A wiring box on top of a robot's forearm is open below, wider than the flat it stands on, and must be closed to IP40; 300 closures are needed a year. Taking the middle of the box's length and the forearm's centreline as datum, the box walls reach 73 mm forward and back, 35 mm to the near side and 61 mm to the far side. A steel channel inside the box is screwed down through the closure into M5 threads, 35 mm behind and 25 mm ahead of the datum and 18 mm either side, and an earth screw enters the forearm 25 mm ahead on the centreline.

The forearm cannot close the box, because its flat is narrower than the walls. A plain plate clamped between channel and forearm does, and needs no screws of its own.

It is laser cut from 2 mm DC01 steel, 146 × 96 mm, and so reaches under all four walls. The corners have a 4 mm radius to follow the bends of the box. Nothing has to be folded, since the channel above stiffens the plate.

Five 5.5 mm holes pass the M5 screws: four for the channel and one for the earth. The plate is powder coated, but both sides stay bare round the earth screw. Paint there would lie in the path between channel and forearm.

The model, in OpenSCAD:

```openscad
// Box floor. It reaches under all four walls.

$fn = 96;

CLEAR_M5 = 5.5;

BOX_L = 146;
BOX_Y = [-35, 59];
SHEET = 2;
BEND_R = 2;
BRACKET_SCREWS = grid(60, 36, x = -5);
BOX_EARTH_AT = [25, 0];

OUTER_R = BEND_R + SHEET;
BRACKET_HOLES = concat(BRACKET_SCREWS, [BOX_EARTH_AT]);

near = BOX_Y[0];
far = BOX_Y[1] + SHEET;
eps = 0.01;

function grid(dx, dy, x = 0, y = 0) =
    [for (p = [[-1, -1], [1, -1], [1, 1], [-1, 1]]) [x + p[0] * dx / 2, y + p[1] * dy / 2]];

module rounded_rect(w, h, r) {
    offset(r = r)
        square([w - 2 * r, h - 2 * r], center = true);
}

module floor_sheet() {
    difference() {
        translate([0, (near + far) / 2, 0])
            linear_extrude(SHEET)
                rounded_rect(BOX_L, far - near, OUTER_R);

        for (p = BRACKET_HOLES)
            translate([p[0], p[1], -eps])
                cylinder(d = CLEAR_M5, h = SHEET + 2 * eps);
    }
}

floor_sheet();
```
